The rotor of an 18-slot, 6-pole motor carries three rows of magnets. This piece carries one row and closes its magnetic path.

- Shaft: 29.96 mm, non-magnetic, bonded. One key, 4 mm wide, stands 1.5 mm proud and reaches into all three rows.
- Rows: 24 mm each along the shaft, end to end.
- Magnets: six to a row, 60 degrees apart, 20 mm wide, 23.5 mm long, with an inner radius of 21.55 mm and an outer one of 24.45 mm. They are glued on and must be located round the rotor.
- Neighbouring rows must stand 6.67 degrees apart, to cancel cogging. One part number should serve all rows.
- 1.2 N m in all, 2,800 rpm.
- 900 a year, with no budget for a stamping die.

One part for three positions means three keyways. The outer two stand 126.67 degrees either side of the middle one: two magnet pitches plus the 6.67 degrees of offset. Each row goes on the key by another keyway, and a small half-round notch opposite the middle row's keyway tells them apart.

The core is a bonded stack of 0.5 mm electrical steel sheets, 48 to a core. They are laser-cut because no die is allowed. The 30 mm bore is then ground true to the outside.

The body is 43 mm across, which leaves 0.05 mm for glue under the magnets and 6.5 mm of steel to carry flux between poles. The keyways cut this to 4.7 mm, but they lie under or close to the magnets' middles, where the ring carries least flux.

Six ribs, 1.5 mm wide and 1 mm high, stand between the magnets. They leave about 0.13 mm beside each magnet's foot and so set its position.

The model, in OpenSCAD:

```openscad
// Rotor core. Carries one row of magnets between its ribs; each row goes on the key by another keyway.

$fn = 96;

SLOTS = 18;
POLES = 6;
CORE_BORE = 30;
CORE_D = 43;
RIB_W = 1.5;
RIB_H = 1;
ROWS = [-1, 0, 1];
ROW_L = 24;
CORE_KEY = [4, 63, 2.5];  // keys are [wide, long, depth in the shaft], DIN 6885
SKEW = 360 / SLOTS / len(ROWS);  // rows of magnets a third of a slot apart cancel each other's cogging
ROW_TURN = 360 / len(ROWS) + SKEW;  // from one keyway of a core to the next
CORE_KEYWAY_TO = CORE_BORE / 2 + 1.8;
hole = CORE_BORE;

module core() {
    linear_extrude(height = ROW_L, center = true)
        difference() {
            union() {
                circle(d = CORE_D);
                for (i = [0 : POLES - 1])
                    rotate(180 / POLES + i * 360 / POLES)
                        translate([CORE_D / 2, 0])
                            square([2 * RIB_H, RIB_W], center = true);
            }
            circle(d = hole);
            for (row = ROWS)
                rotate(row * ROW_TURN)
                    translate([0, -(CORE_KEY[0] + 0.1) / 2])
                        square([CORE_KEYWAY_TO, CORE_KEY[0] + 0.1]);
            translate([-CORE_BORE / 2, 0])  // marks the middle row's keyway, opposite
                circle(r = 1);
        }
}

core();
```
